At each end of a ball guide's fixed block, 3 mm balls must turn from the loaded row into a return passage and back, at about 100 mm/s. From the centre line and the plane of the balls, the rows lie at 14.25 mm each side and the 3.3 mm passages at 9.25. The block's end has M2 threads at 5 mm each side, and 1.6 mm holes at 6.9, 2.1 below the plane. A separate inner guide, 4.44 x 3.04 x 2 mm, is to be held in each turn. The moving table is a channel 29 mm wide inside, its roof 3.4 above the plane; its raceways have a groove 1.2 wide, whose floor is 16.75 from the centre. The housing lies 3.4 below the plane. A 0.8 mm rubber scraper with 4 mm holes is screwed on outside, under a 0.4 mm steel plate. Each guide takes two, so 6,000 a year.

The balls rub along this part, so it is moulded in acetal, which slides well and needs little grease. It is 28.3 mm wide and 6.1 high, clear of table and housing all round, and 5 mm thick, which leaves 0.85 mm behind the ball turn.

The risk is the edge where a ball leaves the table's raceway. I run the turn's outer wall on as a finger, 0.9 mm wide at its root, in the groove of that raceway. Its tip lies outside the balls' path, so they run up a curve and never meet an edge.

Rectangular pockets hold the inner guides by a press fit. Two 1.5 mm pegs set the turns in line with rows and passages, and the two M2 screws only clamp. Round the screws, collars 0.8 mm high pass through the scraper's holes and carry the clamping force past the rubber. The middle is cored from outside to avoid a thick section.

CAD program (build123d, mm):

```python
"""Guide cover. X = 0 is the plane of the balls, with the table's roof toward +X; Y = 0 is the centre line; Z = 0 is the face on the block.

Each turn's outer wall runs on to that face as a finger in the groove of the table's raceway. Its tip lies outside the
balls' path, so they meet no edge and run up the curve."""

from build123d import *

CLEARANCE = {2: 2.2, 2.5: 2.9, 3: 3.4, 4: 4.5, 5: 5.5}
ROOT_R = 0.6
DRAFT = 1
BALL_D = 3
RACE = 14.25
TURN_R = 2.5
PASSAGE_D = 3.3
RELIEF_W = 1.2
TABLE_RELIEF = 2.5
BLOCK_TOP = 3
GUIDE_SCREW_AT = 5
PEG_AT, PEG_D, PEG_L = (-2.1, 6.9), 1.5, 1
GUIDE_COVER_T, GUIDE_COVER_W, GUIDE_COVER_BOTTOM, GUIDE_COVER_FLOOR = 5, 28.3, -3.1, 1.4
SCOOP_FROM, SCOOP_PLAY = 3, 0.15
SPOOL_L = 4.4
SPOOL_W = 3
SPOOL_H = 2
LIP_T = 0.8
COLLAR_D = 3.8
ON_BASE = (Align.CENTER, Align.CENTER, Align.MIN)


def ball_turn():
    """The room that balls and return guide take in one turn, about X."""
    with BuildPart() as turn:
        with BuildSketch():
            with Locations((0, TURN_R)):
                Circle(PASSAGE_D / 2)
            Rectangle(PASSAGE_D, TURN_R, align=(Align.CENTER, Align.MIN))
        revolve(axis=Axis.X, revolution_arc=180)
        Box(SPOOL_L, SPOOL_W, SPOOL_H, align=ON_BASE)
    return turn.part


with BuildPart() as cover:
    with BuildSketch(Plane.XY.offset(GUIDE_COVER_T)):
        with Locations(((BLOCK_TOP + GUIDE_COVER_BOTTOM) / 2, 0)):
            Rectangle(BLOCK_TOP - GUIDE_COVER_BOTTOM, GUIDE_COVER_W)
        Rectangle(RELIEF_W - 2 * SCOOP_PLAY, 2 * (RACE + TABLE_RELIEF - SCOOP_PLAY))  # the fingers
    extrude(amount=-GUIDE_COVER_T, taper=DRAFT / 2)
    with BuildSketch(Plane.XY.offset(GUIDE_COVER_T)):  # their roots fill the raceways
        SlotCenterToCenter(2 * RACE, BALL_D - 2 * SCOOP_PLAY, rotation=90)
    extrude(amount=SCOOP_FROM - GUIDE_COVER_T)
    with Locations(*[(0, s * (RACE - TURN_R)) for s in (-1, 1)]):
        add(ball_turn(), mode=Mode.SUBTRACT)
    with BuildSketch(Plane.XY.offset(GUIDE_COVER_T)):  # cored under the scraper
        RectangleRounded(PASSAGE_D, GUIDE_SCREW_AT, 1)
    extrude(amount=GUIDE_COVER_FLOOR - GUIDE_COVER_T, taper=DRAFT, mode=Mode.SUBTRACT)
    fillet(cover.edges(Select.LAST).group_by(Axis.Z)[0], ROOT_R)
    with Locations(*[(0, s * GUIDE_SCREW_AT, GUIDE_COVER_T) for s in (-1, 1)]):  # collars carry the screws' force past the rubber lip
        Cylinder(COLLAR_D / 2, LIP_T, align=ON_BASE)
        Hole(CLEARANCE[2] / 2)
    with Locations(*[(PEG_AT[0], s * PEG_AT[1], -PEG_L) for s in (-1, 1)]):
        Cone(PEG_D / 2 - 0.1, PEG_D / 2, PEG_L, align=ON_BASE)

result = cover.part
```
